Design the piece that locks a cage's side gate at its foot. It is fixed to the gate, stands in a notch while the gate is open, and comes free when the gate is lifted.

Datum: the hinge axis, and the top of the fixed plate on which the gate stands.

- The gate's foot is a round post of 22 mm diameter on the axis. Its lower rail, a 22 mm tube, runs forward with its underside 11 mm above the datum.
- The plate is 6 mm thick. Its notch is 9 mm wide and runs from 25 mm in front of the axis to the plate's front edge at 38 mm.
- The gate lifts by 7 mm, and must then turn freely over the plate.
- Load: 100 N sideways on the gate, 640 mm from the axis.
- Outdoor use; 6,000 a year.

The lever is short, so the force is high: 100 x 640 / 32.6 = 1.96 kN on the notch's side. A piece of 8 mm S235 plate takes it, laser cut and welded into the corner between post and rail, then galvanised with the gate.

The body is 27 mm long and fills the space under the rail down to 2 mm above the plate, so the gate's weight stays on its foot. At the front a tooth 11 mm long reaches 5 mm below the plate's top. The 7 mm lift therefore clears it by 2 mm. The tooth starts 27 mm from the axis, 2 mm clear of the notch's end.

With 8 mm in a 9 mm notch there is 0.5 mm on each side for zinc and weld scatter. The contact pressure is 35 MPa. Bending at the rail is 1,960 x 13.5 / 290 = 91 MPa.

The model, in OpenSCAD:

```openscad
// Gate heel.

$fn = 96;

tube_d = 22;
post_front = 268;
clamp_pitch = 30;
hinge_skew = 6;  // degrees by which the hinge is set inward
hinge_y = post_front - clamp_pitch * cos(hinge_skew);
gate_low = 228;
catch_t = 6;
catch_hub = 25;
heel_t = 8;
heel_drop = 5;
heel_clear = 2;
frame_h = 50;
frame_low = 150;
frame_top = frame_low + frame_h;
catch_top = frame_top + catch_t;
bracket_t = 5;
apron_y = 205;  // rear face of the upright sheet under the plate's front edge
catch_reach = hinge_y - apron_y + bracket_t;

// Side view, x backward from the hinge axis and y up from the ground, with the
// fixed plate's top at 206: it fills the corner between foot and rail, and its
// tooth reaches down into the catch plate
module heel_outline() {
    root = -tube_d / 2;
    step = -catch_hub - heel_clear;
    top = gate_low - tube_d / 2;

    polygon([
        [root, top],
        [-catch_reach, top],
        [-catch_reach, catch_top - heel_drop],
        [step, catch_top - heel_drop],
        [step, catch_top + heel_clear],
        [root, catch_top + heel_clear],
    ]);
}

linear_extrude(height = heel_t)
    heel_outline();
```
